A finger-operated slider is to put a neutral density filter, 20 mm across and 2 mm thick, into the microscope's lamp beam or take it out. Positions are from the beam's axis.

- Guide: a ground 5 mm rod, 15 mm above, across the beam.
- Track: 30 mm below, with two notches 31 mm apart, the first under the axis. The slider carries the M4 x 9 ball plunger (3 to 6 N) that drops into them.
- Pull rod: 16.5 mm below, with an M3 stud 6 mm long. With the filter in, its shoulder lies 14 mm to the right. The rod runs through a 4.2 mm hole in the cheek, which keeps the slider from swinging about its guide.
- Outer stop: a cheek 45 mm to the right, which the slider's side meets after 31 mm.

Keep within 10 mm of the filter's plane, front and back, and 34 mm above the axis. Leave a 17 mm opening through the filter and, when out, 11 mm round the axis free. The finger pulls with 3 N. Stray reflections spoil the image. 100 a year.

The stops fix the width: 2 x (45 - 31) = 28 mm. The slider is a block of 28 x 8 x 49.4 mm, milled from 6061 and anodised black against reflections. When out, its near side is 31 - 14 = 17 mm from the axis, 6 mm more than needed.

- **Guide:** a 5.05 mm bore runs the full 28 mm. The finger pulls 31.5 mm below it, so the slider would jam only with friction above 28 / (2 x 31.5) = 0.44.
- **Detent:** the sole stays 0.1 mm off the track, so only the ball touches it. The plunger pushes the block up against its rod, which takes out the play.
- **Filter:** it is glued into a 20.1 mm seat, 4 mm deep, against a ledge of about 1 mm round an 18 mm opening. Its face lies 2 mm below the block's, out of harm's way.
- **Threads:** M3 for the pull rod, in a hole 7 mm deep, and M4 from below for the plunger, its tapping hole running on into the opening. The plunger's slot is at its inner end, where a solid top would keep a screwdriver from it, so a 4 mm hole runs down through the top into the opening, in line with the thread. The screwdriver passes through the guide's bore and the filter's place, so the plunger is set before the filter is glued and the rod goes in.

The two lower corners are bevelled by 5 mm.

The part in build123d (millimetres):

```python
"""ND slider."""

from build123d import *

RIGHT = (1, 0, 0)
CUT = Mode.SUBTRACT


def facing(at, way, x=None):
    """A place whose z axis points along way."""
    return Location(Plane(at, x_dir=x, z_dir=way))


def about(width, middle=0):
    return middle - width / 2, middle + width / 2


STAND = Location()
ARM_FLOOR_Z = 330
LIGHT_Z = 365
LIGHT = Pos(0, 0, LIGHT_Z)
BED = ARM_FLOOR_Z - LIGHT_Z
GUIDE_ROD_D = 5
ND_Y, ND_Z, ND_SIZE = 29.5, -16.5, (28, 8)
ND_GUIDE_Z = 15  # the guide rod holds the slider down on its detent
ND_SLIDER = LIGHT * Pos(0, ND_Y, 0)
ND_ROD = ND_SLIDER * facing((ND_SIZE[0] / 2, 0, ND_Z), RIGHT)
PULL_THREAD = 3
PULL_THREAD_L = 6
FILTER_D = 20
DETENT_D = 4
DETENT_THREAD = 11
ND_TRACK = BED + 5
ND_DETENT = ND_SLIDER * Pos(0, 0, ND_TRACK)
PITCH = {2: 0.4, 2.5: 0.45, 3: 0.5, 4: 0.7, 5: 0.8, 6: 1, 8: 1.25}
CLEARANCE = {2: 2.4, 2.5: 2.9, 3: 3.4, 4: 4.5, 5: 5.5, 6: 6.6, 8: 9}


def across(along, span, on=STAND):
    """The sketch plane at the start of a span, or at its end along Y. Its two axes are y, z along X; x, z along Y; x, y along Z."""
    plane = {"X": Plane.YZ.offset(span[0]), "Y": Plane.XZ.offset(-span[1]), "Z": Plane.XY.offset(span[0])}[along]
    return Plane(on * plane.location)


def raised(sketch, span, along="Z", mode=Mode.ADD, on=STAND):
    """Extrudes a sketch over a span of an axis."""
    plane = across(along, span, on)
    extrude(plane * sketch, span[1] - span[0], dir=plane.z_dir, mode=mode)


def oblong(u, v, r=0):
    """A rectangle over two spans, with corners of radius r."""
    with BuildSketch() as sketch:
        with Locations((sum(u) / 2, sum(v) / 2)):
            RectangleRounded(u[1] - u[0], v[1] - v[0], r) if r else Rectangle(u[1] - u[0], v[1] - v[0])
    return sketch.sketch


def block(x, y, z, r=0, along="Z", mode=Mode.ADD, on=STAND):
    """A box over three spans; r rounds its edges that run along the axis."""
    u, v, span = {"X": (y, z, x), "Y": (x, z, y), "Z": (x, y, z)}[along]
    raised(oblong(u, v, r), span, along, mode, on)


def rod(d, span, at=((0, 0),), along="Z", mode=Mode.ADD, on=STAND):
    with BuildSketch() as sketch:
        with Locations(*at):
            Circle(d / 2)
    raised(sketch.sketch, span, along, mode, on)


def bore(d, span, at=((0, 0),), along="Z", on=STAND):
    rod(d, span, at, along, CUT, on)


def within(frame, place):
    """A place of the machine as a piece in that frame has it."""
    return frame.inverse() * place


def detent_seat(frame, place, depth, behind=CLEARANCE[DETENT_D]):
    """The thread of a spring plunger, and the hole behind it through which it is set."""
    bore(DETENT_D, (0, DETENT_THREAD), on=within(frame, place))
    bore(behind, (DETENT_THREAD, depth), on=within(frame, place))


w, t = ND_SIZE
sole, bevel = ND_TRACK + 0.1, 5
with BuildPart() as part:
    block(about(w), about(t), (sole, ND_GUIDE_Z + 4.5))
    chamfer(part.edges().filter_by(Axis.Y).group_by(Axis.Z)[0], bevel)
    detent_seat(ND_SLIDER, ND_DETENT, 25, DETENT_D - PITCH[DETENT_D])
    bore(GUIDE_ROD_D + 0.05, about(w), [(0, ND_GUIDE_Z)], "X")
    bore(DETENT_D, (0, ND_GUIDE_Z + 4.5))  # lets a screwdriver down to the plunger
    bore(FILTER_D - 2, about(t), along="Y")
    bore(FILTER_D + 0.1, (0, t / 2), along="Y")
    bore(PULL_THREAD, (-PULL_THREAD_L - 1, 0), on=within(ND_SLIDER, ND_ROD))

result = part.part
```
